This hollow shaft carries the turning head of a sprinkler and feeds it with water. Take the underside of the head's stub as datum. Above it is an M12 × 1 thread, 15.5 mm deep. Below it a fixed sleeve with a 14 mm bore runs from 4.5 to 36 mm.

Three washers, 18 mm outside and together 3.6 mm thick under pressure, must be held against the sleeve's lower end; the rubber ones have a 13.9 mm bore. The socket round them is 19 mm wide down to 45 mm. Water at up to 6 bar comes from below and presses the stack together with 153 N. The head turns slowly in both directions and must not unscrew. The passage should be at least 7 mm. Grit and standing water are normal, and the yearly need is 100,000.

Slow turning in a wet sleeve calls for a metal that bears well and doesn't rust, so I turn the spindle from brass bar. The shank is 13.9 mm, a 0.1 mm running fit in the sleeve, and 39.6 mm long from its shoulder to the foot: 36 mm to the sleeve's end plus 3.6 mm of washers.

The foot is 18 mm across, like the washers, and 3 mm thick. It ends 42.6 mm below the datum, inside the wide part of the socket. An 8 mm bore carries the water.

The upper end is M12 × 1, 14 mm long, with a 2 mm relief so that the shoulder pulls up tight on the stub. Sealant locks it. The foot is round and nearly fills its socket, which leaves no room for a hexagon outside it, so an 8 mm one is broached 5 mm into its end for the key. Even if the relief carried all 153 N, its 38 mm² would see only 4 MPa.

The model, in FreeCAD:

```python
"""Spindle."""

import math

import FreeCAD as App
import Part
from FreeCAD import Vector

M12 = (12, 1)
PLAY = 0.1
BOSS_TOP = 45
HEX_H = 5.5
GROOVE_H = 10.5
RIM_H = 1.5
SLEEVE_THREAD, SLEEVE_BORE, RELIEF = 14, 14, 2  # the stud's length is that of ISO 1179
SLEEVE_H = HEX_H + GROOVE_H + RIM_H
SPINDLE_D, SPINDLE_BORE, SPINDLE_THREAD, FOOT_D, FOOT_H, KEY_DEPTH = SLEEVE_BORE - PLAY, 8, 14, 18, 3, 5
STUB_H = 4  # the body reaches down inside the spring, and takes the spindle
SEAL, THRUST = (18, SPINDLE_D, 1.5), (18, 14.2, 1)
SEAL_SQUEEZE = 0.2  # as the water squeezes each seal washer at 2.8 bar; when dry, the bearing spring only keeps them shut
SEAT = (19.5, 14.2, 2)
BEARING_SPRING = {"wire": 1, "outer": 18.5, "active_coils": 2, "free_length": 15, "fitted_length": 6.5}
HEAD_Z = BOSS_TOP + SLEEVE_H + SEAT[2] + BEARING_SPRING["fitted_length"]
FOOT_Z = BOSS_TOP - SLEEVE_THREAD - 2 * (SEAL[2] - SEAL_SQUEEZE) - THRUST[2]


def turned(*corners):
    """An outline of (radius, z) corners, revolved about z."""
    points = [Vector(x, 0, z) for x, z in corners]
    outline = Part.Face(Part.makePolygon(points + points[:1]))
    return outline.revolve(Vector(0, 0, 0), Vector(0, 0, 1), 360)


def hexagon(af, start, end):
    radius = af / 2 / math.cos(math.pi / 6)
    corners = [Vector(radius * math.cos(i * math.pi / 3), radius * math.sin(i * math.pi / 3), start) for i in range(6)]
    return Part.Face(Part.makePolygon(corners + corners[:1])).extrude(Vector(0, 0, end - start))


r, bore, foot = M12[0] / 2, SPINDLE_BORE / 2, FOOT_Z - HEAD_Z + STUB_H
result = turned(
    (bore, SPINDLE_THREAD), (r - 0.7, SPINDLE_THREAD), (r, SPINDLE_THREAD - 0.7), (r, RELIEF), (r - 0.7, RELIEF), (r - 0.7, 0), (SPINDLE_D / 2 - 0.3, 0), (SPINDLE_D / 2, -0.8),
    (SPINDLE_D / 2, foot), (FOOT_D / 2, foot), (FOOT_D / 2, foot - FOOT_H), (bore, foot - FOOT_H),
).cut(hexagon(SPINDLE_BORE, foot - FOOT_H, foot - FOOT_H + KEY_DEPTH)).removeSplitter()  # takes a hexagon key
Part.show(result)
```
